Design the piece that joins a mower's cutter bar to its spindle. Heights are from the bar's top face.

- Spindle: 25 mm, with an 8 × 7 key 25 long. Its shoulder is 24 mm above the datum, its end 5 mm below. An M10 bolt with a 40 mm washer pulls from beneath.
- Cutter bar: 8 mm thick, centre hole 45.3 mm, four 11 mm holes on a 76 circle. M10 × 25 bolts come from below through the bar and a 3 mm disc.
- The bearing housing begins 26 mm above the datum.
- Torque is 88 N m at 1800 rpm, or 200 N m if a jam makes the clutch slip. The bar must run true.
- Wet grass and sap surround it.
- One per machine, 300 a year.

Running true matters most at 1800 rpm, so the bore and the face that carries the bar are turned in one chucking. A 45 mm spigot centres the bar. It is 6 mm long, 2 mm less than the bar is thick, so the bolts clamp the bar and not the spigot.

The hub reaches 1 mm past the spindle's end. The end washer therefore presses on the hub and draws it against the shoulder, 24 mm above the bar.

The flange is 100 mm across and 12 mm thick. The bolts enter by 25 − 11 = 14 mm and use its whole thread. Above it the hub narrows to 50 mm.

The key passes 88 / 0.0125 = 7.0 kN over 17 × 3 mm, or 138 MPa, which S235 bears. In a jam it is 314 MPa without counting friction, above the yield of 235, so the keyway must be inspected afterwards. It is broached through. Zinc plating protects the hub without upsetting the fits as a thick paint would.

The model, in FreeCAD:

```python
"""Rotor hub."""

from math import cos, radians, sin
import FreeCAD as App
import Part
from FreeCAD import Vector

KEY_W = 8
KEYWAY = 3.3
SHAFT_D = 25
ROTOR_HUB_D, ROTOR_HUB_T, ROTOR_HUB_L, ROTOR_PCD, ROTOR_SPIGOT = 100, 12, 24, 76, (45, 6)


def turned(*profile):
    """A piece revolved about z from corners (radius, z)."""
    points = [Vector(r, 0, z) for r, z in profile]
    face = Part.Face(Part.makePolygon(points + points[:1]))
    return face.revolve(Vector(0, 0, 0), Vector(0, 0, 1), 360)


def polar(r, angle, centre=(0, 0)):
    return centre[0] + r * cos(radians(angle)), centre[1] + r * sin(radians(angle))


def keyed_bore(piece, d, start, end, key=KEY_W, deep=KEYWAY):
    """Cuts a bore with lead-ins and a keyway toward +x from the piece."""
    r = d / 2
    bore = turned((0, start), (r + 0.5, start), (r, start + 0.5), (r, end - 0.5), (r + 0.5, end), (0, end))
    keyway = Part.makeBox(r + deep, key, end - start, Vector(0, -key / 2, start))
    return piece.cut(bore).cut(keyway)


ROTOR_BOLTS = [polar(ROTOR_PCD / 2, 45 + 90 * k) for k in range(4)]
ROTOR_HUB_PROFILE = [(ROTOR_SPIGOT[0] / 2 - 1, -ROTOR_SPIGOT[1]), (ROTOR_SPIGOT[0] / 2, 1 - ROTOR_SPIGOT[1]), (ROTOR_SPIGOT[0] / 2, 0), (ROTOR_HUB_D / 2, 0),
                     (ROTOR_HUB_D / 2, ROTOR_HUB_T - 1), (ROTOR_HUB_D / 2 - 1, ROTOR_HUB_T), (25, ROTOR_HUB_T), (25, ROTOR_HUB_L - 1), (24, ROTOR_HUB_L)]

part = turned((0, -ROTOR_SPIGOT[1]), *ROTOR_HUB_PROFILE, (0, ROTOR_HUB_L))
part = keyed_bore(part, SHAFT_D, -ROTOR_SPIGOT[1], ROTOR_HUB_L)
for x, y in ROTOR_BOLTS:
    part = part.cut(Part.makeCylinder(5, ROTOR_HUB_T, Vector(x, y, 0)))

result = part.removeSplitter()
Part.show(result)
```
